- Centres a coil spring on a 12 mm shoulder bolt and seats it under the bolt's 18 mm head.
- The spring is 26 mm outside and 18 mm inside. It is 68 mm long in work, with 610 N on it, and solid at about 48 mm.
- Datum: the face of the load washer at the spring's other end. In work the bolt's head stands 71 mm from it.
- When a wheel meets a knot, the spring may shorten by 8 mm more. Then this piece must stop it.
- The load washer is 30 mm outside with a 12.3 mm bore, and bears 2 kN at most.
- Used outdoors in a tree-climbing robot's clamp; 20 a year.

Head and spring leave 3 mm for the seat, so the piece is a 28 mm flange, 3 mm thick, on a long sleeve. It is turned and drilled from 6061-T6 bar in one simple job.

The sleeve is 17 mm outside, half a millimetre clear of the spring all round, so a slender spring can't bow out against the bolt. The bore of 12.2 mm slips over the shoulder.

The sleeve's length does the stopping. At 60 mm it meets the load washer after exactly 8 mm, while the coils are still 12 mm from solid. Its chamfered end has about 84 mm² of face, so even the washer's full 2 kN is only 24 MPa.

The part in build123d (millimetres):

```python
"""Spring guide. Its end meets the load washer before the spring is solid.
The flange's face on the spring lies on z = 0, with the bolt's head above; in work the load washer's face is at z = -68."""

from build123d import *

PIN_D = 12
SPRING_L = 68
SPRING_GUIDE_D, SPRING_SEAT_D, SPRING_SEAT_T, SPRING_SPARE = 17, 28, 3, 8
UP = (Align.CENTER, Align.CENTER, Align.MIN)
DOWN = (Align.CENTER, Align.CENTER, Align.MAX)


def drill(places, d, depth):
    """Holes that go in from each place, against its z axis."""
    with Locations(*places):
        Cylinder(d / 2, depth, align=DOWN, mode=Mode.SUBTRACT)


def steps(*rounds):
    """Diameters along the z axis, each as (d, from, to)."""
    for d, low, high in rounds:
        with Locations((0, 0, low)):
            Cylinder(d / 2, high - low, align=UP)


def bore(d, low, high):
    drill([(0, 0, high)], d, high - low)


def rims(part, d, *heights):
    """The round edges of one diameter at the given heights."""
    return [e for e in part.edges().filter_by(GeomType.CIRCLE)
            if abs(2 * e.radius - d) < 0.001 and any(abs(e.arc_center.Z - z) < 0.001 for z in heights)]


end = SPRING_SPARE - SPRING_L
with BuildPart() as guide:
    steps((SPRING_SEAT_D, 0, SPRING_SEAT_T), (SPRING_GUIDE_D, end, 0))
    bore(PIN_D + 0.2, end, SPRING_SEAT_T)
    chamfer(rims(guide, SPRING_GUIDE_D, end), 0.5)

result = guide.part
```
